- Middle gear between a motor pinion and a reducer gear, in a vehicle's wheel drive.
- Module 2, 20° pressure angle.
- Pinion: 24 teeth, 20 mm wide, centre 75 mm away. Reducer gear: 48 teeth, 18 mm wide, centre 99 mm away on the opposite side.
- Runs on a sealed ball bearing, 20 x 42 x 12 mm, on a fixed pin. Two collars, 26 mm across, hold its inner ring with 0.1 mm of play; the bearing starts 8 mm from the gear room's cover.
- The gear room is 26 mm deep. Round the reducer gear's axis a spigot of the cover, 104 mm across, stands 2 mm into it.
- Motor: 3.18 N m rated, 6.4 N m peak, 3,000 rpm, both directions.
- Greased for life; must not wander along its pin.
- 240 a year.

Centre distances of 75 and 99 mm at module 2 call for 51 teeth. The gear then turns at 3,000 x 24 / 51 = 1,410 rpm.

Tooth force is modest: 6.4 N m / 0.024 m = 267 N at the peak. Because the two meshes lie opposite each other, their tangential forces add, and the bearing carries about 530 N. Wear in both directions matters more than strength, so the gear is turned and hobbed from 16MnCr5 and case-hardened.

Its face is 20 mm wide, as wide as the pinion, and leaves 6 mm in the gear room for side clearance: 3 mm on each side, but only 1 mm where its teeth pass the cover's spigot.

The bearing goes into a 41.98 mm seat, a light press, which is ground after hardening. A 3 mm lip with a 36 mm bore stops it on one side and a circlip in a 44.5 mm groove on the other. The gear therefore can't creep off its bearing, whichever way it is driven.

The part in build123d (millimetres):

```python
"""Idler gear."""

import math
from build123d import *

MODULE, BACKLASH = 2, 0.1  # all gears
SMALL_PRESS = 0.02
IDLER_TEETH = 51
GEAR_AT = 77
PINION_W = 20
IDLER_BEARING, IDLER_LIP, IDLER_LIP_BORE = (20, 42, 12), 3, 36  # 6004
IDLER_BEARING_AT = GEAR_AT + PINION_W - IDLER_LIP - IDLER_BEARING[2]
CLIP_GROOVE_D = 44.5
CLIP_GROOVE_W = 1.85
LEAD_IN = 0.5
UP = (Align.CENTER, Align.CENTER, Align.MIN)
DOWN = (Align.CENTER, Align.CENTER, Align.MAX)


def polar(radius, angle):
    return radius * math.cos(math.radians(angle)), radius * math.sin(math.radians(angle))


def gear_outline(teeth):
    """Involute teeth of 20 degrees, one of them on +x."""
    pitch = MODULE * teeth / 2
    base, root, tip = pitch * math.cos(math.radians(20)), pitch - 1.25 * MODULE, pitch + MODULE

    def involute(radius):
        angle = math.acos(min(base / radius, 1))
        return math.degrees(math.tan(angle) - angle)

    def flank(radius, tooth, way):
        half = math.degrees((math.pi * MODULE / 2 - BACKLASH) / (2 * pitch)) + involute(pitch) - involute(radius)
        return polar(radius, 360 * tooth / teeth + way * half)

    edges = []
    for k in range(teeth):
        for way in (-1, 1):
            edges.append(Edge.make_three_point_arc(*[flank(r, k, way) for r in (max(root, base), pitch + MODULE / 5, tip)]))
            if base > root:
                edges.append(Edge.make_line(flank(root, k, way), flank(base, k, way)))
        edges += [Edge.make_line(flank(tip, k, -1), flank(tip, k, 1)), Edge.make_line(flank(root, k, 1), flank(root, k + 1, -1))]
    return Face(Wire.combine(edges)[0])


seat, bore = IDLER_BEARING_AT - GEAR_AT, (IDLER_BEARING[1] - SMALL_PRESS) / 2
with BuildPart() as gear:
    extrude(gear_outline(IDLER_TEETH), PINION_W, dir=(0, 0, 1))
    Hole(IDLER_LIP_BORE / 2)
    Cylinder(bore, PINION_W - IDLER_LIP, align=UP, mode=Mode.SUBTRACT)
    Cone(bore + LEAD_IN, bore, LEAD_IN, align=UP, mode=Mode.SUBTRACT)
    with Locations((0, 0, seat)):
        Cylinder(CLIP_GROOVE_D / 2, CLIP_GROOVE_W, align=DOWN, mode=Mode.SUBTRACT)

result = gear.part
```
